If a robot's lift overruns its limit switches, something on the moving saddle must meet a rubber buffer at each end, before the guide carriages run off their rails.

- Datum: the saddle's flat rib, which moves up and down with it.
- The two buffers are 20 mm across. Their axis is 12 mm off the rib, and their faces are 1054 mm apart.
- Travel from one buffer to the other: 880 mm.
- The saddle has M8 threads, 14 mm deep, at 46 mm pitch on the rib's centreline; four are free. With the saddle at the bottom of that travel, the lowest free one is 18 mm above the lower buffer's face.
- Room: 32 mm wide between the carriages, and 26 mm from the rib to the fixed mast, fastener heads included.
- Load: 7.1 kN along the travel, seldom.
- Dry and enclosed; 1000 pieces a year.

The length follows from the travel: 1054 − 880 = 174 mm. What is left to choose is the section and how it holds 7.1 kN end on.

Square aluminium bar, 20 x 20 mm, needs only sawing and four holes. With 4.4 mm button heads it takes 24.4 mm of the 26 mm to the mast, and 6 mm stays free beside each carriage. It covers most of the buffer's face.

Four 9 mm holes at 46 mm pitch use all the free threads. At about 15 kN of preload each and a friction of 0.15, the screws hold 4 x 15 x 0.15 = 9 kN, so the bar does not slip. Across a hole the compressive stress is 7100 / (20 x 11) = 32 MPa, low for 6061-T6. Hidden in the dry column, the bar stays uncoated.

CAD program (OpenSCAD, mm):

```openscad
/* Striker. Lies on the saddle's rib between the carriages; its ends meet the buffers, so that no carriage is ever a stop.

The origin is the middle of the bar's lower end, with z up along the travel; the face at x = 10 lies on the rib. */

$fn = 96;
eps = 0.01;

CLEARANCE = 9;  // M8
LIFT_STROKE = [-10, 860];  // the lift's normal stroke; the buffers are met BUFFER_AFTER past each end
BUFFER_AFTER = 5;
LIFT_RANGE = [LIFT_STROKE[0] - BUFFER_AFTER, LIFT_STROKE[1] + BUFFER_AFTER];
MAST_LENGTH = 1084;
BUFFER = [20, 15];
STRIKER = [20, MAST_LENGTH - 2 * BUFFER[1] - (LIFT_RANGE[1] - LIFT_RANGE[0])];
STRIKER_PITCH = 46;

side = STRIKER[0];
length = STRIKER[1];

module striker_holes() {
    for (k = [-1.5, -0.5, 0.5, 1.5])
        translate([0, 0, length / 2 + k * STRIKER_PITCH])
            rotate([0, 90, 0])
                cylinder(d = CLEARANCE, h = side + 2 * eps, center = true);
}

difference() {
    translate([-side / 2, -side / 2, 0])
        cube([side, side, length]);
    striker_holes();
}
```
